At a robot's two largest joints, a ring-shaped gap round the reducer's nose has to be closed against dust and damp. Two per robot, 240 a year.

Heights run along the joint axis from the seat of the reducer's flange. The fixed housing has a 179 mm bore from its mouth at 23 mm down to a narrow shoulder at 20.5. The reducer's fixed nose, 140 mm across, comes up through the middle. Under the gap lie twelve M6 screw heads on a 158 mm circle, the first at 15°, with their tops at 20 mm. The bare flange between them is at 14 mm.

The next link turns above, with its face at 23.5 mm. A greased lip seal sits on the nose: 3.5 mm wide, 2.3 high when free, and to be squeezed by 0.3 against that face.

The part carries no load, but must come out undamaged to free the screws.

There is 2.5 mm of height and no room for screw heads, so the ring holds by its fit alone. It is turned from 6061 tube to 179.09 mm, 0.09 over the bore, and shrunk in. The hoop stress is greatest at the ring's bore: even a rigid housing would close that by only 0.095 mm, which gives 70,000 × 0.095 / 140.2 = 47 MPa. A temperature difference of some 25 °C frees the fit for assembly.

The ring rests on the housing's shoulder and clears the screw heads by 0.5 mm. Its 140.2 mm bore passes the nose. A rebate 1.5 mm deep takes the lip seal: its floor is at 21.5, so the free lip would reach 23.8, 0.3 beyond the turning face.

To get it out, six M3 threads lie on a 162 mm circle, midway between screw heads. Screws driven through them push on the reducer's flange and lift the ring evenly. In use, short set screws plug them.

The part in CadQuery (millimetres):

```python
"""Large seal ring."""

import cadquery as cq

SHRINK_FIT = 0.09
LEAD = 0.5  # lead-in chamfer
LIP_SEAL, SEAL_REBATE = (3.5, 2.3), 1.5  # width and free height; depth of its seat

# z is 0 at the seat of the reducer's flange and rises toward the output.
seam = 23  # the housing's mouth
seal_t = 2.5
flange_d = 175
flange_pcd = 158
body_d = 140
JACKING_N = 6
JACKING_D = 3

# It lies between its shoulder and the next link, and holds the lip seal against that link's face.
r = flange_d / 2 + 2 + SHRINK_FIT / 2
bore = body_d / 2 + 0.1
low = seam - seal_t
rebate = body_d / 2 + LIP_SEAL[0] + 0.3

seal = (
    cq.Workplane("XZ")
    .polyline([
        (bore, low),
        (r - LEAD, low),
        (r, low + LEAD),
        (r, seam),
        (rebate, seam),
        (rebate, seam - SEAL_REBATE),
        (bore, seam - SEAL_REBATE),
    ])
    .close()
    .revolve(360, (0, 0, 0), (0, 1, 0))
)

# Screws in them bear on the reducer's flange, between its own screws, and lift the seal ring out; in use, set screws plug them.
seal = (
    seal.faces(">Z")
    .workplane(origin=(0, 0, seam))
    .polarArray((flange_pcd + 4) / 2, 30, 360, JACKING_N)
    .hole(JACKING_D)
)

result = seal
```
